The chassis of a walk-behind lifting cart ends at the front in two steel channels, open upward, 80 mm wide and 40 high. Measured from the floor and the centre line, their middles lie 165 mm to each side and their undersides 230 up; both end in one upright plane. This part ties and closes those ends and borders a 1.5 mm steel equipment shelf that lies on the channels, from 270 to 271.5 up. Steel side sheets stand 456 mm apart, inside to inside, and their front edges reach 10 mm past the channel ends. A thin cover hangs 13 mm ahead of the channel ends, and this part must back it up when the cart nudges a wall. It works outdoors; 200 are needed a year.

The part has to join two channel ends, a shelf edge and two side sheets, all steel and all meeting one plane. A flat plate does that, so it is laser-cut from 2 mm S235 and welded on, with no bends or holes.

It is 456 mm long, so both ends meet the side sheets and can be welded to them. It is 66 mm high, from 224 to 290 above the floor. The lower edge hangs 6 mm under the channels, which leaves a ledge for a fillet weld. The upper edge stands 18.5 mm above the shelf and forms a lip along its front.

With 2 mm of thickness, 11 mm stay free behind the cover. A post that strikes between the side sheets dents the cover first and then lands on a plate held by both channels. A flat wall lands on the side sheets first: their front edges stand 8 mm ahead of the plate and meet the cover after 3 mm. There the plate backs the cover only through the sheets welded to its ends. So against a flat wall the part as drawn misses its task. It needs a strip of hard rubber, 10 mm thick, 40 high and 450 long, glued to its front along the upper edge. The cover then lands on the strip after 1 mm, 2 mm before it reaches the sheets. With a modulus of about 5 N/mm², the strip carries some 9 kN when squeezed by 1 mm, and the shelf's edge and the channels stand behind it. The corners have a 3 mm radius.

CAD program (CadQuery, mm):

```python
"""Bumper, drawn lying down: X runs across from the centre line, Y up from the floor, Z forward from the channel ends.

FLOOR_Z is the top of the chassis's floor pan, 150 above the floor itself.
"""

import cadquery as cq

FLOOR_Z = 150
FLOOR_T = 2
HALF = 228
CHANNEL = (80, 40, 4)  # width, height, wall
DECK_Z = FLOOR_Z + CHANNEL[0]
BUMPER_H = 60


def panel(x0, x1, y0, y1, thickness, r=3):
    return (
        cq.Workplane("XY")
        .center((x0 + x1) / 2, (y0 + y1) / 2)
        .rect(x1 - x0, y1 - y0)
        .extrude(thickness)
        .edges("|Z")
        .fillet(r)
    )


result = panel(-HALF, HALF, DECK_Z - 6, DECK_Z + BUMPER_H, FLOOR_T)
```
